A small indoor robot carries each drive wheel on an arm that swings about a level crosswise pin, and this part hangs that pin under the chassis. Taking the middle of the pin axis as datum, the chassis underside is 35 mm above; it has tapped M6 holes 11 mm to either side and 4 mm locating holes at (-17, -9) and (17, 9), sideways and forward. The arm measures 52 mm over its bush flanges, its walls rise 18 mm above the axis, and it swings 6 degrees one way and 4 the other on a 9.96 mm pin. The pin brings up to 400 N upward, 200 N fore and aft and 100 N sideways, and the part must keep the wheel pointing straight on dry indoor floors; 3,000 are needed a year.

The pin needs support on both sides of the arm, so I bend a U from 3 mm S235. It is 59 mm wide outside and 53 inside, which leaves 0.5 mm beside each bush flange.

Sideways load is the hard one, because it bends a leg across its thin direction. With legs 30 mm deep, 100 N at 29 mm below the bend gives 2,900 / 45 mm³ = 64 MPa, even if one leg takes it all.

The two M6 screws pass 6.6 mm holes only 22 mm apart. Their play alone would let the bracket turn by about 1.5 degrees and the wheel with it. Two 4 mm spring pins, set diagonally 38 mm apart, fix the direction instead.

Laser cutting and bending need no special tool. Bending shifts holes, so the 10 mm pin holes are reamed in line afterwards, in the same jig that drills the pin holes. Zinc plating follows.

The part in CadQuery (millimetres):

```python
"""Pivot bracket."""

import cadquery as cq

PLATE_Z = 85
ARM_T = 3
PIVOT_Z = 50
FORK_W = 59
DOWEL_D = 4
FORK_DOWELS = [(-17, -9), (17, 9)]
SIDES = (-1, 1)

FORK_SCREWS = [(i * 11, 0) for i in SIDES]

high = PLATE_Z - PIVOT_Z

inside = (
    cq.Workplane("XY", origin=(0, 0, -12))
    .box(FORK_W - 2 * ARM_T, 30, high - ARM_T + 12, centered=(True, True, False))
    .edges("|Y and >Z")
    .fillet(ARM_T)
)

bracket = (
    cq.Workplane("XY", origin=(0, 0, -12))
    .box(FORK_W, 30, high + 12, centered=(True, True, False))
    .edges("|Y and >Z")
    .fillet(2 * ARM_T)
    .cut(inside)
    .edges("|X and <Z")
    .fillet(6)
    .cut(cq.Workplane("YZ").circle(10 / 2).extrude(FORK_W, both=True))
)

bracket = (
    bracket.faces(">Z")
    .workplane(origin=(0, 0, 0))
    .pushPoints(FORK_SCREWS)
    .hole(6.6)
    .faces(">Z")
    .workplane(origin=(0, 0, 0))
    .pushPoints(FORK_DOWELS)
    .hole(DOWEL_D)
)

result = bracket
```
